The stern of an underwater robot needs a smooth, removable cover over its tail plate. Datum: x aft from the drum's axis, y from the centreline, z up from the plate's top.

- Ahead lies the drum's cover: radius 174 about x = 0, z = 40.
- The frame's sides stand 300 apart, and reach aft to x = 180. Behind them, screws with 12 mm washers stand on the plate at (205, ±156).
- A vertical thruster stands at (234, 0). Its duct, up to 132 in diameter, reaches from z = 56 to 138, and the cover goes on over it from above.
- On each side a drive thruster lies on the plate. Its axis starts at (188, ±241) and runs aft and inward at 28°. It is 132 across at the front, tapers to 117 at 82 mm, and is then 62 to its end at 255. The band that holds it, from 131 to 157, has feet that reach 54 from the axis.
- The 12 mm plate has 4.5 mm holes at (228, ±118) and (325, ±62) for screws from below.
- A 6 mm lead with a 19 mm plug goes down at (342, 0), and needs a 21 mm rubber bung there.
- Flooded, in sea water, at 0.5 m/s. Two a year.

A curved shell at two a year rules out a mould, so it is sintered from PA12 with a 2.5 mm wall.

In plan it is 298 wide at the front. From x = 231 it narrows at about 28°, along the drive thrusters, and its corners are rounded by 40 beside their ducts. The roof falls in one arc from the drum's cover to about 35 high at the tail, with 9 mm rounded edges. The front edge follows the drum's cover with 0.5 of play.

The opening for the vertical thruster is 133 across, so the shell drops over the 132 duct. It breaks through the front edge.

Four posts, 11 thick, stand over the plate's holes. Their 3.4 mm bores take 4.2 mm tapping screws, 13 deep. At x = 342 a 21 mm hole passes the lead's plug, and a short collar under the roof grips the bung.

CAD program (build123d, mm):

```python
"""Stern deck: x aft from the drum's axis, y from the centreline, z up from 160 below the plate's top."""

from functools import cache
from build123d import *

PLUG_HOLE = 21  # lets a cable's moulded plug through
SHEET, GAP = 12, 300
TAIL_Z = 148
DRUM_Z = 200
STERN_WALL_X = 151
GUARD_D = 132
CAN_D = 62
BLOCK_T = 40
BAND_AXIS = CAN_D / 2
STAND_OFF = BLOCK_T + BAND_AXIS
STERN_LIFT_X = STERN_WALL_X + SHEET + STAND_OFF
TAIL_TOP = TAIL_Z + SHEET
COVER_R = 174
DECK_PLAN = [(140, 149), (231, 149, 40), (382, 67, 40), (409, 16, 20)]
DECK_SHEER = [(140, 258), (280, 233), (415, 193)]
DECK_WALL, DECK_EDGE, DECK_PLAY, DECK_LEAD_X, DECK_BUNG = 2.5, 9, 0.5, 342, (204, 220)
DECK_POSTS, DECK_POST_D = [(228, 118), (325, 62)], 11
Z = Vector(0, 0, 1)
SIDES = (-1, 1)  # port and starboard
LOW, HIGH = (Align.CENTER, Align.CENTER, Align.MIN), (Align.CENTER, Align.CENTER, Align.MAX)


def out(point, way=Z):
    return Location(Plane(point, z_dir=way))


def both_sides(corners):
    return [*corners, *[(c[0], -c[1], *c[2:]) for c in reversed(corners)]]


DECK_SCREWS = [(x, s * y) for x, y in DECK_POSTS for s in SIDES]


def nearest(builder, x, y):
    return builder.vertices().sort_by_distance((x, y, 0))[0]


def outline(corners):
    """A polygon; a third number rounds that corner, or chamfers it if it is negative."""
    with BuildSketch() as sketch:
        with BuildLine():
            Polyline([c[:2] for c in corners], close=True)
        make_face()
        for x, y, size in (c for c in corners if len(c) == 3):
            fillet(nearest(sketch, x, y), size) if size > 0 else chamfer(nearest(sketch, x, y), -size)
    return sketch.sketch


def pierce(places, d, depth):
    with Locations(*[p * Pos(0, 0, 1) for p in places]):
        Cylinder(d / 2, depth + 1, align=HIGH, mode=Mode.SUBTRACT)


def deck_body(inset):
    """The stern deck's outer form, or the room inside it."""
    plan = outline(both_sides(DECK_PLAN))
    with BuildPart() as deck:
        with BuildSketch(Plane.XY.offset(TAIL_TOP - inset)):
            add(plan)
            if inset:
                offset(amount=-inset)
        extrude(amount=DRUM_Z)
        with BuildSketch(Plane.XZ):
            with BuildLine():
                sheer = ThreePointArc(*[(x, z - inset) for x, z in DECK_SHEER])
                Polyline(sheer @ 1, ((sheer @ 1).X, 0), ((sheer @ 0).X, 0), sheer @ 0)
            make_face()
        extrude(amount=GAP, both=True, mode=Mode.INTERSECT)
        top = deck.faces().sort_by(Axis.Z)[-1]
        fillet([e for e in top.edges() if e.center().X > DECK_PLAN[0][0] + 10], DECK_EDGE - inset)
    return deck.part


@cache
def make_stern_deck():
    form, room = deck_body(0), deck_body(DECK_WALL)
    with BuildPart() as deck:
        with Locations(*[(*p, TAIL_TOP) for p in DECK_SCREWS]):
            Cylinder(DECK_POST_D / 2, DRUM_Z, align=LOW)
        with Locations((DECK_LEAD_X, 0, DECK_BUNG[0])):
            Cylinder(PLUG_HOLE / 2 + DECK_WALL, DRUM_Z, align=LOW)
        add(form, mode=Mode.INTERSECT)
        add(form.cut(room))
        with BuildSketch(Plane.XZ):
            with Locations((0, DRUM_Z)):
                Circle(COVER_R + DECK_PLAY)
                Rectangle(2 * (COVER_R + DECK_PLAY), DRUM_Z, align=(Align.CENTER, Align.MAX))
        extrude(amount=GAP, both=True, mode=Mode.SUBTRACT)
        with BuildSketch(Plane.XY.offset(TAIL_TOP)):
            with Locations((STERN_LIFT_X, 0)):
                Circle(GUARD_D / 2 + DECK_PLAY)
                Rectangle(GUARD_D, GUARD_D / 3, align=(Align.MAX, Align.CENTER))
            with Locations((DECK_LEAD_X, 0)):
                Circle(PLUG_HOLE / 2)
        extrude(amount=DRUM_Z, mode=Mode.SUBTRACT)
        pierce([out((*p, TAIL_TOP), -Z) for p in DECK_SCREWS], 3.4, 16)
    return deck.part


result = make_stern_deck()
```
